- Backs up the screw that tensions a generator's belt on a mower deck; 600 a year.
- The screw is an M8 × 45 hexagon bolt, level, 20 mm above the deck. Its head, 5.3 mm high, pushes the generator rearward; a thin nut, 4 mm, locks it on the lug's rear face.
- Generator's pad face, in its designed place: datum. It slides 17 mm toward the lug and 13 away.
- A rib across the deck, 48 mm high, has its rear face 68.7 mm ahead of the datum.
- Thrust: about 500 N. The engine shakes the deck at 48 Hz.
- The deck is 4 mm steel, flat here, and painted after welding.

The bolt needs a fixed thread at 20 mm height and a foot that resists tipping. One upright plate of 8 mm S235 does both: it is laser-cut, tapped M8 through its middle and welded to the deck. The thread is as long as its diameter, so no welded nut is needed.

The thrust tips the foot with 500 × 20 = 10,000 N mm. At 44 mm wide and 8 thick, the foot sees 10,000 / 469 = 21 MPa, low enough for a part that shakes all day. Above it the sides taper to a round head of 14 mm radius, which leaves 10 mm of steel round the thread.

With its rear face 28.7 mm ahead of the datum, 11.7 mm remain when the generator is fully in. Bolt head and thin nut take 9.3 of that.

The part in CadQuery (millimetres):

```python
"""Jack lug. The origin is on the screw's axis, in the lug's front face, 36.7 mm ahead of the datum; y runs rearward, z up."""

import cadquery as cq

JACK_LUG_T = 8
BELT_JACK_Z = 20

lug = (
    cq.Workplane("XZ")
    .moveTo(-14, 0)
    .lineTo(-22, -BELT_JACK_Z)
    .lineTo(22, -BELT_JACK_Z)
    .lineTo(14, 0)
    .threePointArc((0, 14), (-14, 0))
    .close()
    .moveTo(0, 0)
    .circle(8 / 2)
    .extrude(-JACK_LUG_T)
)

result = lug
```
